This is the fixed half of the vertical bearing in a 1-second surveying instrument. Heights are from the underside of the fixed base's mounting face, up positive. The base has a 32 mm bore from 0 to 14.5, and three M4 threads on a 20.5 mm radius open downward at 0; there is 9.5 mm of room below, 56 mm across. A circle hub with a 32 mm bore sits from 49.6 to 68. Inside turns a 20 mm journal, which will be ground to suit with 0.005 mm of play and may lean 20″ at most. A row of 4 mm balls on a 13 mm radius runs at 70.5 and carries the head. A nut 26 mm across, its top face at −1, turns with the journal and must stop it from lifting under a 130 N pull. It is greased and turned by hand, 2,000 a year.

Lean is play over length, so the bore runs as far as the neighbours allow: 70.9 mm inside its chamfer. That gives 0.005/70.9 rad, or 15″, inside the 20″ limit.

One piece does three jobs: the 20 mm bore guides, the flat top end is the ball race, and the 32 mm outside locates base and hub. Bore, race and seat are ground in one holding, so the race is square to the bore. If the 32 mm outside ran right into the flange, the grinding wheel would leave a radius in the corner that holds the flange off the base. So a relief groove 2 mm wide and 0.3 mm deep runs round the outside there. It is turned before hardening, with a tool of 0.2 mm nose radius, so that the tool's own round stays within the groove's depth. That leaves 12.5 mm of the base's 14.5 mm bore to locate the sleeve. Balls and journal need hard faces, hence 100Cr6, turned, drilled and hardened. Nickel plating guards the rest against rust.

A 54 mm flange, 5 mm thick, meets the base from below and takes three M4 screws through 4.5 mm holes. A 27 mm recess in its underside lets the 26 mm nut turn, with 0.1 mm between nut and shoulder, so the spindle turns freely yet can't lift. The wall of 6 mm leaves enough width at the top for the ball track.

CAD program (build123d, mm):

```python
"""Sleeve. Z 55.5 here is height 0 in the brief; up is the same."""

import math
from build123d import *

Z = Vector(0, 0, 1)
CUT = Mode.SUBTRACT
CLEARANCE = {2: 2.4, 2.5: 2.9, 3: 3.4, 4: 4.5, 5: 5.5}
SLIP = 0.02
STUD_ANGLES = (90, 210, 330)
SLEEVE_D, SLEEVE_Z0, SLEEVE_FLANGE_Z, SLEEVE_TOP, SLEEVE_FLANGE, SLEEVE_SCREW_R = 32, 50.5, 55.5, 126, 54, 20.5
JOURNAL = 20
SPINDLE_Z0 = 48
RING_NUT_D = 26
RING_NUT_T = 6
RELIEF_W, RELIEF_DEPTH = 2, 0.3  # the grinding wheel runs out in this groove, so the flange seats flat


def tan(degrees):
    return math.tan(math.radians(degrees))


def polar(r, degrees, z=0):
    return Vector(r * math.cos(math.radians(degrees)), r * math.sin(math.radians(degrees)), z)


def facing(at, way):
    """The place of a round part at that point, with its Z along way."""
    return Plane(origin=at, z_dir=way).location


def half_section(outer, bore=(), edge=0.3):
    """Half the section of a turned piece from rows (diameter, from, to) that rise along Z; two diameters make a cone. Outer corners get a chamfer."""
    def run(rows):
        return [Vector(d / 2, 0, z) for ds, *zs in rows for d, z in zip(ds if isinstance(ds, tuple) else (ds, ds), zs)]
    points = run(outer) + run(bore or [(0, outer[0][1], outer[-1][2])])[::-1]
    points = [p for p, q in zip(points, points[1:] + points[:1]) if (p - q).length > 1e-6]
    outline = []
    for a, b, c in zip(points[-1:] + points, points, points[1:] + points[:1]):
        u, v = (b - a).normalized(), (c - b).normalized()
        deep_in_bore = (u.Z < -0.99 or v.Z < -0.99) and outer[0][1] < b.Z < outer[-1][2]
        square = u.X * v.Z - u.Z * v.X > 0.99 and b.X > 0 and not deep_in_bore and min((b - a).length, (c - b).length) > 2.2 * edge > 0
        outline += [b - u * edge, b + v * edge] if square else [b]
    return Face(Wire.make_polygon(outline))


def drilled(at, way, d, depth, **more):
    return dict(at=tuple(Vector(at)), along=tuple(Vector(way)), d=d, depth=depth, **more)


def drill(holes):
    """Cuts holes, each with its thread or countersink and the drill's point."""
    tools = []
    for h in holes:
        d, top, sink = h.get("ream", h["d"]), h.get("tap_depth", 0), h.get("countersink")
        rows = [(h["tap"], 0, top)] if top else [((sink, d), 0, top := (sink - d) / 2)] if sink else []
        rows += [(d, top, h["depth"]), ((d, 0), h["depth"], h["depth"] + d / 2 / tan(59))]
        tools.append(facing(h["at"], h["along"]) * Solid.revolve(half_section(rows, edge=0), 360, Axis.Z))
    add(tools, mode=CUT)


SLEEVE_SCREWS = [polar(SLEEVE_SCREW_R, a + 60) for a in STUD_ANGLES]
SLEEVE_HOLES = [drilled(p + Z * SLEEVE_Z0, Z, CLEARANCE[4], SLEEVE_FLANGE_Z - SLEEVE_Z0 + 0.5) for p in SLEEVE_SCREWS]
SPINDLE_NUT_Z = SPINDLE_Z0 + RING_NUT_T + 0.5

with BuildPart() as sleeve:
    revolve(half_section([(SLEEVE_FLANGE, SLEEVE_Z0, SLEEVE_FLANGE_Z), (SLEEVE_D - SLIP - 2 * RELIEF_DEPTH, SLEEVE_FLANGE_Z, SLEEVE_FLANGE_Z + RELIEF_W),
                          (SLEEVE_D - SLIP, SLEEVE_FLANGE_Z + RELIEF_W, SLEEVE_TOP)],
                         [(RING_NUT_D + 1, SLEEVE_Z0, SPINDLE_NUT_Z + 0.1), (JOURNAL, SPINDLE_NUT_Z + 0.1, SLEEVE_TOP)], 0.5), Axis.Z)
    drill(SLEEVE_HOLES)

result = sleeve.part
```
